Both supports of a cable spool are hollow and open on their outer sides, one over a belt pulley and one over a slip ring. A lid keeps dust and fingers out. Datum: the spool's axis, y up.

- The support's outline is a half circle of 41 mm radius above the axis, with straight flanks down to a flat foot at y = −41 mm.
- The cavity's upper half has a radius of 38.5 mm. A screw post of 8 mm diameter stands in it at (0, 35).
- 2.2 mm thread-forming screws go into the support at (±32, −35) and (0, 35).
- On the pulley's side the turning shaft ends 2 mm inside the rim, and the pulley on it 1.5 mm.
- On that side a plug block, 13 mm high, stands on the case 4 mm from the lid's seen face, in front of one lower screw. It is screwed on from inside the case.
- The lid comes off for service and carries no load but handling.
- 300 a year, two per unit.

The outline is symmetrical about its upright middle line, so one lid fits both ends. It is a 2 mm plate of sintered PA12, printed with its seen face down. No mould is needed.

A lip on the back centres it in the cavity before the screws go in. The lip is 1.5 mm wide and 1.5 mm deep, with an outer radius of 38.2 mm, so it has 0.3 mm of play. It runs only round the upper half, and a 10 mm break clears the screw post. The middle of the back stays flat, which keeps the full 1.5 mm to the pulley.

Three 2.5 mm holes pass the screws. On the pulley's side the head of one lower screw is only 2.2 mm from the plug block, so no screwdriver reaches it. The lid goes on before the block, and for service the block comes off first, from inside the case. The outer edge is rounded to 1.2 mm except along the foot, which stays square on the case.

CAD program (FreeCAD, mm):

```python
"""Cheek lid."""

import FreeCAD as App
import Part
from FreeCAD import Vector

CHEEK_R = 41
CHEEK_WALL = 2.5
LID_T = 2
LID_BOLTS = ((-32, -35), (32, -35), (0, 35))


def rounds(d, z, at=((0, 0),)):
    """Cylinders over the span z, at places in the XY plane."""
    return [Part.makeCylinder(d / 2, abs(z[1] - z[0]), Vector(x, y, min(z))) for x, y in at]


def arch(r, foot, z):
    """A cheek's outline: round on top, with straight flanks down to y = foot."""
    right, left = Vector(r, 0, z[0]), Vector(-r, 0, z[0])
    foot_left, foot_right = Vector(-r, foot, z[0]), Vector(r, foot, z[0])
    outline = Part.Wire([
        Part.Arc(right, Vector(0, r, z[0]), left).toShape(),
        Part.LineSegment(left, foot_left).toShape(),
        Part.LineSegment(foot_left, foot_right).toShape(),
        Part.LineSegment(foot_right, right).toShape(),
    ])
    return Part.Face(outline).extrude(Vector(0, 0, z[1] - z[0]))


lid = arch(CHEEK_R, -CHEEK_R, (0, LID_T))
lid = lid.makeFillet(1.2, [
    e for e in lid.Edges
    if e.CenterOfMass.z > LID_T - 0.01 and e.CenterOfMass.y > 1 - CHEEK_R
])

# a lip that locates it in the cheek
lip = Part.makeCylinder(CHEEK_R - CHEEK_WALL - 0.3, 1.5, Vector(0, 0, -1.5), Vector(0, 0, 1), 180)
lip = lip.cut(Part.makeCylinder(CHEEK_R - CHEEK_WALL - 1.8, 1.5, Vector(0, 0, -1.5)))
lip = lip.cut(Part.makeBox(10, 2 * CHEEK_R, 1.5, Vector(-5, -CHEEK_R, -1.5)))
lid = lid.fuse(lip).removeSplitter()

lid = lid.cut(rounds(2.5, (0, LID_T), LID_BOLTS))

result = lid
Part.show(result)
```
